By hand, and often with wet hands, the user must close the front of a mincer, set the pressure between plate and knife, and open it again after work. This part does that.

Datum: the outer face of the cutting plate, which is 82.6 mm across with holes out to 36.45 mm radius. The mince must leave freely. Behind the datum the barrel has a right-hand square thread, 96 mm over the crests, 93 at the root, pitch 4, groove 2.3 wide, from 2 to 17 mm. A 94 mm shoulder follows at 21 mm. Plate and knife wear, so the part must be able to move 2 mm further back.

Meat pressure pushes the plate forward with up to 5.4 kN. A bowl's rim lies 90 mm below the axis. Hand washed, oiled, food-safe. 3,000 a year, at a keen price.

Grey iron, sand cast flat, then bored and threaded in one chucking and tinned: cheap, and hard-wearing enough for a thread that is worked daily.

The opening is 76 mm, clear of the outermost holes, which leaves a lip that grips the plate's rim over about 3 mm. The lip is 7 thick. Behind it a 5 mm relief lets the threading tool run out, and the thread has 0.4 mm of play on diameter so that tin and fat don't jam it. About two full turns engage, so 5.4 kN puts some 7 MPa on the flanks. The ring ends 16 mm behind the plate's outer face, still clear of the shoulder after 2 mm of wear.

Three flat lugs, 25 wide, reach 77 mm from the axis: a good lever, yet clear of the bowl. Their front edges are rounded by 1.5 mm for the hand, and the sides drafted for the mould. Left sharp, the back edges would bite wet fingers, so they are cast with a 1 mm radius. The mould parts at the foot of this rounding, about 6 mm behind the front face, and the flash there is ground flush before tinning. A rim 112 mm across joins the lugs. It stands 1.5 mm out from the ring, so that the rounding runs on between them without thinning the ring's wall.

The model, in CadQuery:

```python
"""Ring nut. z = 0 is its outer face, and the plate's outer face lies at z = 7; the lip presses the plate on the knife."""

import cadquery as cq

RING_D, RING_REAR_D, RING_L, RING_OPENING, LIP_T = 109, 105, 23, 76, 7
LUGS, LUG_ANGLE, LUG_R, LUG_W, LUG_T, LUG_CORNER = 3, 103, 77, 25, 7, 3
RING_DRAFT, RING_EDGE, BACK_EDGE = 2, 1.5, 1
RIM_D = 112  # joins the lugs, and stands out from the ring to carry the rounding of their back edges all round
THREAD_D, THREAD_ROOT_D, THREAD_PITCH, THREAD_GROOVE = 96, 93, 4, 2.3  # square thread, right hand
THREAD_PLAY, FLANK_SHIFT, THREAD_LEAD_IN, RELIEF_D, RELIEF_L = 0.4, 0.25, 1.7, 96.6, 5
WEAR = 2  # travel left to plate and nut for taking up wear
MOUTH_X = LIP_T + WEAR
NUT_GROOVE_START = MOUTH_X + THREAD_PITCH * (LUG_ANGLE / 360 + 0.5) - FLANK_SHIFT  # at the first lug; the nut bears on the loaded flank


def turned(*outline):
    """A solid of revolution about z, from (diameter, height) corners."""
    return (
        cq.Workplane("XZ")
        .polyline([(d / 2, z) for d, z in outline])
        .close()
        .revolve(360, (0, 0), (0, 1))
    )


def thread_groove(inner_d, outer_d, start, turns):
    """The groove of the ring thread, one solid a turn."""
    helix = cq.Wire.makeHelix(THREAD_PITCH, THREAD_PITCH, THREAD_D / 2)
    turn = (
        cq.Workplane("XZ")
        .center((inner_d + outer_d) / 4, 0)
        .rect((outer_d - inner_d) / 2, THREAD_GROOVE)
        .sweep(helix, isFrenet=True)
    )
    return turn.newObject(
        [turn.val().moved(cq.Location((0, 0, start + k * THREAD_PITCH))) for k in range(turns)]
    )


def ring_outside():
    """Ring and lugs as cast, drafted both ways from the foot of the lugs' back rounding, where the mould parts."""
    outline = (
        cq.Sketch()
        .circle(RIM_D / 2)
        .parray(LUG_R / 2, 0, 360, LUGS)
        .rect(LUG_R, LUG_W)
        .reset()
        .clean()
        .vertices()
        .fillet(LUG_CORNER)
        .reset()
    )
    lug_back = cq.Plane(origin=(0, 0, LUG_T), xDir=(1, 0, 0), normal=(0, 0, -1))
    return (
        cq.Workplane(lug_back)
        .placeSketch(outline)
        .extrude(LUG_T, taper=RING_DRAFT)
        .faces("<Z")
        .edges()
        .fillet(RING_EDGE)
        .faces(">Z")
        .edges()
        .fillet(BACK_EDGE)
        .union(turned((0, LUG_T), (RING_D, LUG_T), (RING_REAR_D, RING_L), (0, RING_L)))
    )


major, minor, relief = THREAD_D + THREAD_PLAY, THREAD_ROOT_D + THREAD_PLAY, LIP_T + RELIEF_L
bore = turned((0, 0), (RING_OPENING + 0.5, 0), (RING_OPENING, LIP_T), (RELIEF_D, LIP_T), (RELIEF_D, relief),
              (minor, relief + (RELIEF_D - minor) / 2), (minor, RING_L - THREAD_LEAD_IN), (minor + 2 * THREAD_LEAD_IN, RING_L), (0, RING_L))
groove = thread_groove(minor - 2, major, NUT_GROOVE_START - THREAD_PITCH / 2, 4).rotate((0, 0, 0), (0, 0, 1), 180)

result = ring_outside().cut(bore).cut(groove)
```
